The drain pipe of a chiller needs holding where it leaves the cabinet, just above the steel floor. Two M8 castor bolts come up there, 45 mm apart, with 13 mm hexagon heads on top, and you may use them. Datum: the floor's surface midway between the bolts, with "out" towards the cabinet's side.

The pipe is 304, 19 mm outside. It runs outward, 20 mm above the floor, midway between the bolts. It is straight from 20 mm inward of the bolt line to 4 mm outward, where a welded socket of 28 mm diameter begins. A valve follows, and a hand works its lever with 22 N up or down, as far as 147 mm out from the bolts. The pipe's other end hangs on a soft hose, so the bracket takes it all. Cold coolant and condensation reach it.

An angle does the job: an upright plate round the pipe, and a foot under the two castor bolts, so the floor needs no further holes. It is 2 mm 304, laser-cut and folded once, and can be welded straight to the pipe.

The plate stands 15 to 17 mm inward of the bolts. That is on the pipe's straight piece, clear of the bolt heads and of the socket. Its hole is 19.15 mm, a sliding fit for the weld.

The foot is 62 mm wide and 30 long and runs outward under the socket, with 4 mm of air between them. Its holes are 9 mm.

The lever's 22 N x 147 mm = 3.2 N m bends the foot across its holes. There (62 - 18) x 2² / 6 = 29 mm³ remain, so the stress is 110 MPa, about half of what 304 yields at. Tightening the valve with a spanner loads it more, and has to be tested.

The model, in build123d:

```python
"""Drain bracket.

The origin is on the pipe's axis, at the plate's inward face: 20 above the floor and 17 inward of the bolts.
x runs along the line of the bolts, y up and z inward, so the foot runs out towards -z."""

from build123d import *

SHELF_T = 2
BASE_T = 3
Z_BASE = 110
M8_CLEAR = 9
CASTOR_X = 251
CASTOR_Y = 285
CASTOR_PLATE = (90, 62, 3)
CASTOR_HOLES = (72, 45)
WELD_PLAY = 0.15
DRAIN_Y = -285
Z_DRAIN = 130
PIPE_D = 19
DRAIN_BRACKET_X, DRAIN_BRACKET_FOOT = -270, 30
X, Y, Z = Vector(1, 0, 0), Vector(0, 1, 0), Vector(0, 0, 1)


def at(point, z=Z, x=None):
    """The place at a point whose z axis looks along z."""
    return Plane(point, x_dir=x or (Y if abs(Vector(z).X) > 0.9 else X), z_dir=z).location


def corners(x, y):
    return [(-x, -y), (x, -y), (x, y), (-x, y)]


CASTORS = corners(CASTOR_X, CASTOR_Y)
CASTOR_BOLTS = [(x + u, y + v) for x, y in CASTORS for u, v in corners(CASTOR_HOLES[0] / 2, CASTOR_HOLES[1] / 2)]
DRAIN_BOLTS = [CASTOR_BOLTS[0], CASTOR_BOLTS[3]]


def flange(a, b, t, *outside):
    """The sheet bent down from the edge a-b of a plate under z = 0, with an inside radius of t.
    outside: the corners of its outer face, as (out from the edge, down)."""
    along = Vector(b) - Vector(a)
    with BuildPart() as part:
        with BuildSketch(Plane(a, x_dir=along.cross(Z), z_dir=-along)):
            with BuildLine():
                FilletPolyline((-t, 0), *[(u, -v) for u, v in outside], radius=2 * t)
                offset(amount=t, side=Side.RIGHT)
            make_face()
            split(bisect_by=Plane.YZ)
        extrude(amount=-along.length)
    return part.part


def rims(outline, t, depths):
    """Square flanges on the edges of an anticlockwise outline, by their depths; 0 leaves an edge plain."""
    return [flange(a, b, t, (2 * t, 0), (2 * t, depth)) for a, b, depth in zip(outline, outline[1:] + outline[:1], depths) if depth]


def pierced(outline, cutouts, t):
    """A plate under z = 0 with its cut-outs."""
    return Solid.extrude(Face(Wire.make_polygon(outline), [face.outer_wire() for face in cutouts]), -Z * t)


def drill(places, d, depth=None):
    """Holes in the part that is being built."""
    with Locations(*places):
        Cylinder(d / 2, 2 * (depth or 2 * BASE_T), mode=Mode.SUBTRACT)


def discs(points, d):
    return [Face(Wire.make_circle(d / 2, Plane(point))) for point in points]


def bracket(t, width, height, foot, holes, d):
    """An angle that is welded round a pipe, and takes the loads of hose and spanner."""
    outline = [(-width / 2, 2 * t - height), (width / 2, 2 * t - height), (width / 2, 20), (-width / 2, 20)]
    with BuildPart() as part:
        add(pierced(outline, discs([(0, 0)], PIPE_D + WELD_PLAY), t))
        add(rims(outline, t, [foot]))
        drill([at((y, -height, x), Y) for x, y in holes], d)
    return part.part


holes = [(x - DRAIN_BRACKET_X, y - DRAIN_Y) for x, y in DRAIN_BOLTS]

result = bracket(SHELF_T, CASTOR_PLATE[1], Z_DRAIN - Z_BASE, DRAIN_BRACKET_FOOT, holes, M8_CLEAR)
```
